Please design the block that holds a shock absorber at the end of a turning axis's travel, and is itself the last hard stop.

The datum is on the deck, in the stop plane, right under the absorber's line. That line runs 13 mm above the deck, square to the plane. The absorber is threaded M14 x 1.5 along most of its 69 mm and locked by a nut behind you. A round lug, 36 mm across and reaching from 9 to 25 mm above the deck, pushes it in and must then stop at the plane, with up to 971 N.

Two M8 screws come up through 9 mm holes in the deck, 15 mm outward of the line, 8 and 32 mm behind the plane, and stand 14 mm out of it. On the inward side a turning ring, 118 mm across, comes within 11 mm of the line. The lug grows out of it, centred 72 mm from its axis, with a 6 mm fillet on either side; at the stop the lug's middle lies 1.1 mm outward of the line. A pin sweeps overhead, 26 mm above the deck.

Each robot has two, one for each direction and mirrored: 300 a year, in dry air.

The block is 40 mm long, 32 wide and 25 high. The height stays 1 mm under the sweeping pin, and leaves 5 mm of metal over the absorber's thread, where the lug lands. Inward it ends 10 mm from the line: 3 mm of wall beside the thread, and 1 mm to the ring.

The four upright corners are rounded by 2 mm, for the sake of the inward ones. There a 1 mm round clears the lug's fillet by only 0.1 mm at the stop, and the screws' holes let the block sit 0.5 mm further in: then the fillet strikes the corner before the lug lands. The 2 mm round leaves 0.5 mm, and still 0.2 mm with the block fully in.

The M14 x 1.5 thread goes right through, so the absorber can be screwed to its place and locked from behind. The M8 threads are 16 mm deep for screws that enter by 14. They lie 4 mm clear of the large thread.

Both screws sit 12 mm from the block's middle, so it is alike end for end. One part serves both directions.

It is a plain prism with threads from two sides, so it is milled from 6061. At 300 a year that needs no tooling. Anodising protects it.

CAD program (CadQuery, mm):

```python
"""Stop block. Holds a shock absorber along y; its end is the lug's fixed stop.
The origin is on the deck, under the absorber's line and the block's middle, 20 mm behind the stop plane; +x is outward."""

import cadquery as cq

PITCH = {2.5: 0.45, 3: 0.5, 4: 0.7, 5: 0.8, 6: 1, 8: 1.25, 10: 1.5}
STOP_THREAD_L = 16
ABSORBER_M = 14
ABSORBER_RISE = 13
BLOCK_W, BLOCK_L, BLOCK_H, BLOCK_INSIDE, BLOCK_SCREWS = 32, 40, 25, 10, [(15, -12), (15, 12)]


def tap(points, m, depth):
    """A blind thread, and its core hole two pitches deeper."""
    return (
        cq.Workplane("XY")
        .pushPoints(points)
        .circle(m / 2)
        .extrude(depth)
        .pushPoints(points)
        .circle((m - PITCH[m]) / 2)
        .extrude(depth + 2 * PITCH[m])
    )


absorber = (
    cq.Workplane("XZ", origin=(0, 0, ABSORBER_RISE))
    .circle(ABSORBER_M / 2)
    .extrude(BLOCK_L / 2, both=True)
)

block = (
    cq.Workplane("XY")
    .box(BLOCK_W, BLOCK_L, BLOCK_H, centered=(True, True, False))
    .edges("|Z")
    .fillet(2)  # the inward corners clear the fillet at the lug's root
    .translate((BLOCK_W / 2 - BLOCK_INSIDE, 0, 0))
    .cut(absorber)
    .cut(tap(BLOCK_SCREWS, 8, STOP_THREAD_L))
)

result = block
```
